In the wrist, power turns corners through mitre gears. Each gear sits on a small shaft in a bearing cartridge, with a pulley or a gear hub on the other end. Please design that shaft. All positions run along it from the point where the gears' axes meet.

- Mitre gear: bore 15, from 19.5 to 41, with a 5 hole across its hub at 35.5. Nothing may pass its toe.
- Two ball bearings, 15 x 32 x 9: at 41 to 50 and 78 to 87. Shoulders in the cartridge, at 50 and 78, keep their outer rings from moving toward each other.
- Pulley or hub: bore 15, starting at 87, with a 5 cross hole at 93. The pulley ends at 124; the hub's bore is blind at 125.

Torque is 8 Nm, 22 at the peak, at up to 3,200 rpm. The gears are packed in grease. 75 a year.

Everything on this shaft has a 15 bore, so only the part between the bearings is free. There I leave a collar of 19, from 50 to 78. Both inner rings bear on it. Alone it would only push the bearings out of their seats, but the pinned gear and the pulley or hub bear on the inner rings from outside, and the cartridge's shoulders stop the outer rings. That fixes the shaft lengthwise without rings or nuts.

The shaft runs from 20 to 124, just behind the gear's toe and level with the pulley's end. It is turned from C45 and its journals are ground to 15.01, a light press in the bearings.

Cross holes of 5 at 35.5 and 93 take spring pins. At the peak each side of a pin carries 22 Nm / 15 mm = 1.5 kN. Torsion in the full section is 16 x 22,000 / (π x 15³) = 33 MPa. The holes raise that locally, but C45 has ample reserve without hardening.

CAD program (CadQuery, mm):

```python
"""Short cross shaft."""

import cadquery as cq

LEAD_IN = 0.6
K5 = 0.01

BEVEL_BACK = 41
BEVEL_PIN = 35.5
QUILL_END = 87
PULLEY_HUB = 11
WRIST_BELT_W = 25
PULLEY_L = PULLEY_HUB + WRIST_BELT_W + 1

end = QUILL_END

collar = (
    cq.Workplane("XY", origin=(0, 0, BEVEL_BACK + 9))
    .circle(19 / 2)
    .extrude(end - 9 - (BEVEL_BACK + 9))
    .edges("%CIRCLE")
    .chamfer(LEAD_IN)
)

cross_holes = (
    cq.Workplane("YZ")
    .pushPoints([(0, BEVEL_PIN), (0, end + 6)])
    .circle(5 / 2)
    .extrude(16 / 2, both=True)
)

shaft = (
    cq.Workplane("XY", origin=(0, 0, 20))
    .circle((15 + K5) / 2)
    .extrude(end + PULLEY_L - 20)
    .edges("%CIRCLE")
    .chamfer(LEAD_IN)
    .union(collar)
    .cut(cross_holes)
)

result = shaft
```
